This is the back half of a toy's gamepad remote, 116 x 86 mm at the rim, that must survive drops from 850 mm with three AAA cells in it; 100,000 a year. From the back's outer face midway between the sticks (x right, y up, z to the front), the front half meets it at z = 23.2 mm and has screw bosses for 1.7 x 6 mm screws (heads 3.2 mm) at (±40, 13) and (±39, -42), and the circuit board's underside is at z = 20.8, screwed to the front half at (±9, -18), pressed by thumbs through four rockers, the inner two at (±18.8, -24.3), the outer two at (±34.8, -24.3), and with a buzzer at y = 23.6. Cells of 10.3 x 44.3 mm lie along x at y = -11.9, -1 and 9.9, z = 7.4, between spring contacts 8 mm wide for one cell and 18.9 mm for two; their cover is 58 x 40.2 x 2 mm, centred on y = -0.5, with two tongues at x = ±13 and a screw at (0, -22.3) in a round ear 7 mm across and 3 mm thick, and shoulder buttons of 19.6 x 7 mm cross the rim at (±37, 27.3), turned 27.6 degrees.

Everything here draws along z, so one injection-moulded ABS piece with 2 mm walls does it without slides.

The cells lie in a box of 49 x 33.2 mm, closed toward the board, with 1.5 mm walls. In a drop the cells hit those walls, so the inside corners have 0.9 mm radii and the box, the cover's seat and the screw wells stand on fillets of the same size. Each contact clips over an end wall in its own slot, and ribs keep neighbours from touching.

The screws sit in 4 mm wells that rise to the board's underside with 1 mm floors. The upper pair clamps the board as well. Crosses end 0.15 mm under the board at (±34.8, -24.3), so a hard thumb can't bend it further than that. The inner rockers have no crosses, as the board's own screws to the front half hold it 12 mm from them.

A lip 1.2 mm high locates the front half. The button windows are cut half into each shell, so the buttons are simply laid in. Five 1.8 mm holes let the buzzer out.

The part in CadQuery (millimetres):

```python
"""Rear shell."""

import math
import cadquery as cq

DRAFT = 1
CASE_WALL = 2
CASE_SEAM_Z = 23.2
CASE_LIP_H = 1.2
CASE = [(0, 30.7, 10, 8), (13, 30.6, 10, 8), (25, 30.2, 9.8, 8), (37, 27.3, 8, 8), (45.5, 20.7, 5.4, 8), (51.7, 10.7, 4.4, 8), (55.6, -1.3, 4.8, 8),
        (57.5, -13.3, 6, 8), (57.8, -25.3, 7, 8), (56.2, -37.3, 7, 8),
        (51.8, -47.3, 6.5, 7.5), (44.5, -53.6, 6, 7), (36.5, -55.7, 5.5, 6.5), (29, -52.6, 5.5, 6), (23.4, -45.3, 5, 6), (16.7, -37.3, 4, 5.5),
        (9, -33, 2.8, 5), (0, -32.3, 2.6, 5)]
ROUNDING = [(0, 0), (0.25, 0.035), (0.5, 0.12), (0.72, 0.28), (0.88, 0.51), (0.965, 0.76), (1, 1)]  # share of the height, share of the drawing in
ROCKER_X = (18.8, 34.8)
ROCKER_Y = -24.3
SHOULDER_KEY_AT = (37, 27.3)
SHOULDER_KEY_TURN = 27.6
SHOULDER_KEY_SIZE = (19.6, 7)
PANEL_BOARD_Z = 20.8
CASE_SCREW_L = 6
CASE_PILOT_D, CASE_CLEAR_D, CASE_BOSS_D, WELL_D, WELL_FLOOR = 1.35, 2.1, 3.8, 4, 1
UPPER_SCREW = (40, 13)
GRIP_SCREW = (39, -42)
COVER_SCREW = (0, -22.3)
AAA_D = 10.3
AAA_PITCH = 10.9
AAA_Y = -1
AAA_Z = 7.4
HOLD_L, HOLD_W, HOLD_TOP_Z, HOLD_WALL, CRADLE_X = 49, 33.2, 12.8, 1.5, 14
CORNER_R, RIB_ROOT_R = 0.9, 0.4  # inside corners of the rear shell: between walls, and at the roots of ribs
COVER_SIZE, COVER_Y, COVER_EAR_D, COVER_EAR_T, COVER_PLAY, TONGUE_X, TONGUE_W = (58, 40.2), -0.5, 7, 3, 0.2, 13, 6
COVER_NOTCH, BOARD_REST, BUZZER_HOLES_Y, BUZZER_HOLE_D, BUZZER_HOLE_PITCH = (0.55, 8), (6, 1.5), 23.6, 1.8, 3.2
CONTACT_W = 8
CONTACT_PLAY = 0.15
CONTACT_SLOT = 1.3


def tan(degrees):
    return math.tan(math.radians(degrees))


def peg(x, y, z0, z1, d, draft=DRAFT):
    """A round boss or core pin, d across at z0, that narrows toward z1."""
    at, way, long = cq.Vector(x, y, z0), cq.Vector(0, 0, 1 if z1 > z0 else -1), abs(z1 - z0)
    if draft:
        return cq.Solid.makeCone(d / 2, d / 2 - long * tan(draft), long, at, way)
    return cq.Solid.makeCylinder(d / 2, long, at, way)


def rib(x0, x1, y0, y1, z0, z1, draft=0.6):
    """A rib, block or blade of steel that has the given size at z0 and narrows toward z1."""
    high, (x0, x1), (y0, y1) = abs(z1 - z0), sorted((x0, x1)), sorted((y0, y1))
    less, dx, dy = high * tan(draft), x1 - x0, y1 - y0
    # the wedge narrows along its own y, which is turned to point from z0 to z1
    if z1 > z0:
        at = cq.Plane(origin=(x0, y1, z0), xDir=(1, 0, 0), normal=(0, -1, 0))
    else:
        at = cq.Plane(origin=(x0, y0, z0), xDir=(1, 0, 0), normal=(0, 1, 0))
    return cq.Solid.makeWedge(dx, high, dy, less, less, dx - less, dy - less).moved(cq.Location(at))


def about(centre, size):
    return (centre[0] - size[0] / 2, centre[0] + size[0] / 2, centre[1] - size[1] / 2, centre[1] + size[1] / 2)


COVER_EDGE = COVER_Y + COVER_SIZE[1] / 2


def pair(*points):
    return [(side * x, y) for x, y in points for side in (-1, 1)]


SHOULDERS = [cq.Location((side * SHOULDER_KEY_AT[0], SHOULDER_KEY_AT[1], CASE_SEAM_Z), (0, 0, 1), -side * SHOULDER_KEY_TURN) for side in (-1, 1)]
AAA_ROWS = [AAA_Y + k * AAA_PITCH for k in (-1, 0, 1)]


def case_line(z, wall=0.0, share=0.0, column=2):
    """The case's outline at the height z: a wall inside the rim, and a share of the way on to the edge of the face (column 2) or back (3)."""
    rows = CASE + [(-x, *rest) for x, *rest in CASE[-2:0:-1]]
    points = []
    for before, row, after in zip(rows[-1:] + rows, rows, rows[1:] + rows[:1]):
        inward = cq.Vector(after[1] - before[1], before[0] - after[0], 0).normalized()
        points.append(cq.Vector(row[0], row[1], z) + inward * (wall + share * (row[column] - wall)))
    n = len(points)
    slopes = [(points[(k + 1) % n] - points[k - 1]) * 0.51 for k in range(n)]
    cuts = [1, 6, 11, 16, n - 16, n - 11, n - 6, n - 1, n + 1]
    return cq.Wire.assembleEdges([
        cq.Edge.makeSpline([points[k % n] for k in range(a, b + 1)], tangents=[slopes[a], slopes[b % n]],
                           parameters=[float(k) for k in range(b - a + 1)], scale=False)
        for a, b in zip(cuts, cuts[1:])])


def case_half(end, wall=0.0):
    """The case from the seam to its face or back at the height end; with a wall, the room in it, which runs on past the seam."""
    way, column = (1, 2) if end > CASE_SEAM_Z else (-1, 3)
    high = abs(end - CASE_SEAM_Z) - wall
    past = [(-2 / high, -0.24 / high)] if wall else []
    return cq.Solid.makeLoft([case_line(CASE_SEAM_Z + way * high * up, wall, share, column) for up, share in past + ROUNDING])


def case_lip():
    """What the rear shell's lip fills."""
    inside = CASE_WALL / 2 + 0.05
    return cq.Solid.makeLoft([case_line(CASE_SEAM_Z - 0.5, inside), case_line(CASE_SEAM_Z + CASE_LIP_H, inside + 0.04)], True)


def shoulder_prism(grow=0.0, y0=-6, y1=3):
    """The section of a shoulder button, along the way it is pressed."""
    return (
        cq.Workplane(origin=(0, (y0 + y1) / 2, 0))
        .box(SHOULDER_KEY_SIZE[0] + 2 * grow, y1 - y0, SHOULDER_KEY_SIZE[1] + 2 * grow)
        .edges("|Y").fillet(2 + grow)
        .val()
    )


def shoulder_windows(play=0.2):
    return [shoulder_prism(play).moved(at) for at in SHOULDERS]


def cover_plate(grow=0.0, z0=0.0, z1=0.0):
    """The battery cover with its thicker ear, grown all round, from z0 to z1 over its inner face."""
    return (
        cq.Workplane(origin=(0, COVER_Y, z0))
        .box(COVER_SIZE[0] + 2 * grow, COVER_SIZE[1] + 2 * grow, CASE_WALL + z1 - z0, centered=(True, True, False))
        .edges("|Z").fillet(2 + grow)
        .union(cq.Workplane(obj=peg(*COVER_SCREW, z0, COVER_EAR_T + z1, COVER_EAR_D + 2 * grow, 0)))
        .val()
    )


def cell_hold(grow=0.0, z0=1.0):
    """The room for the three cells, with round corners, grown all round."""
    block = rib(*about((0, AAA_Y), (HOLD_L + 2 * grow, HOLD_W + 2 * grow)), z0, HOLD_TOP_Z + grow)
    return cq.Workplane(obj=block).edges("not <Z").fillet(CORNER_R + grow).val()


def footed(shape, z, radius=CORNER_R):
    """A wall, well or rib with a fillet round its foot, on a patch of the floor that it stands on at the height z."""
    box = shape.BoundingBox()
    patch = rib(box.xmin - 2 * radius, box.xmax + 2 * radius, box.ymin - 2 * radius, box.ymax + 2 * radius, z, z - 0.5, 0)
    body = cq.Workplane(obj=shape).union(cq.Workplane(obj=patch))
    floor = body.faces("|Z").filter(lambda face: abs(face.Center().z - z) < 0.1).val()
    return body.newObject(floor.innerWires()).edges().fillet(radius).val()


def wells(grow=0.0, z0=-1.0):
    """The wells in which the case's screws sit, grown all round."""
    return [peg(x, y, PANEL_BOARD_Z - WELL_FLOOR * (1 - grow / HOLD_WALL), z0, WELL_D + 2 * grow, -0.6) for x, y in pair(UPPER_SCREW, GRIP_SCREW)]


def tongue_windows(z0=CASE_WALL):
    """The cover's tongues lie in these, on the back's inner face."""
    return [rib(*about((x, COVER_EDGE + COVER_PLAY), (TONGUE_W + 0.6, 5)), z0, CASE_WALL + 3, 0) for x in (-TONGUE_X, TONGUE_X)]


def cradle(x):
    blade = rib(x - 0.6, x + 0.6, AAA_Y - HOLD_W / 2 - 0.5, AAA_Y + HOLD_W / 2 + 0.5, HOLD_TOP_Z + 0.1, AAA_Z + 2.4)
    cells = [cq.Solid.makeCylinder(AAA_D / 2 + 0.3, 3, cq.Vector(x + 1.5, y, AAA_Z), cq.Vector(-1, 0, 0)) for y in AAA_ROWS]
    return blade.cut(*cells).clean()


def make_rear_shell():
    end, half = HOLD_L / 2 + HOLD_WALL, CONTACT_W / 2 + CONTACT_PLAY
    berths = [(side, AAA_Y + side * y0 - side * half, AAA_Y + side * y1 + side * half) for side in (-1, 1) for y0, y1 in ((-AAA_PITCH, 0), (AAA_PITCH, AAA_PITCH))]

    room = case_half(0, CASE_WALL)
    room = room.cut(
        footed(cover_plate(HOLD_WALL + COVER_PLAY, 1, HOLD_WALL), CASE_WALL),
        footed(cell_hold(HOLD_WALL), CASE_WALL + HOLD_WALL),
        peg(*COVER_SCREW, 1, COVER_EAR_T + CASE_SCREW_L + 0.7, CASE_BOSS_D + 0.2),
    ).clean()
    room = room.cut(*[footed(well, CASE_WALL) for well in wells(HOLD_WALL)]).clean()

    shell = case_half(0).fuse(case_lip()).clean()
    shell = shell.cut(room).clean()
    shell = shell.cut(
        cover_plate(COVER_PLAY, -1),
        footed(cell_hold(), CASE_WALL, HOLD_WALL),
        *wells(),
        *shoulder_windows(),
        *tongue_windows(),
    ).clean()
    # room for a fingernail and for the vestige of the cover's gate
    shell = shell.cut(rib(*about((COVER_SIZE[0] / 2 + COVER_PLAY, COVER_Y), (2 * COVER_NOTCH[0], COVER_NOTCH[1])), -1, CASE_WALL, 0)).clean()
    shell = shell.fuse(cradle(-CRADLE_X), cradle(CRADLE_X)).clean()
    # crosses back the board under the outer rockers
    shell = shell.fuse(*[
        footed(rib(*about(at, size), CASE_WALL - 0.1, PANEL_BOARD_Z - 0.15, 0.55), CASE_WALL, RIB_ROOT_R)
        for at in pair((ROCKER_X[1], ROCKER_Y)) for size in (BOARD_REST, BOARD_REST[::-1])
    ]).clean()
    # each contact clips over an end wall, in a slot of its own
    shell = shell.cut(*[
        rib(side * x, side * (end + CONTACT_SLOT), y0, y1, 1, CASE_WALL + high, 0)
        for side, y0, y1 in berths for x, high in ((HOLD_L / 2 - 1, 0.6), (end - 0.05, 4))
    ]).clean()
    # ribs keep the contacts apart
    shell = shell.fuse(*[
        rib(*about((side * (HOLD_L / 2 - 0.4), AAA_Y + side * AAA_PITCH / 2), (2, AAA_PITCH - 2 * half - 0.8)), HOLD_TOP_Z + 0.1, CASE_WALL + 1)
        for side in (-1, 1)
    ]).clean()
    return shell.cut(
        peg(*COVER_SCREW, COVER_EAR_T, COVER_EAR_T + CASE_SCREW_L - WELL_FLOOR + 0.6, CASE_PILOT_D, 0),
        *[peg(k * BUZZER_HOLE_PITCH, BUZZER_HOLES_Y, -1, 6, BUZZER_HOLE_D, 0) for k in range(-2, 3)],  # sound holes
        *[peg(x, y, 10, CASE_SEAM_Z, CASE_CLEAR_D, 0) for x, y in pair(UPPER_SCREW, GRIP_SCREW)],
    ).clean()


result = cq.Workplane(obj=make_rear_shell())
```
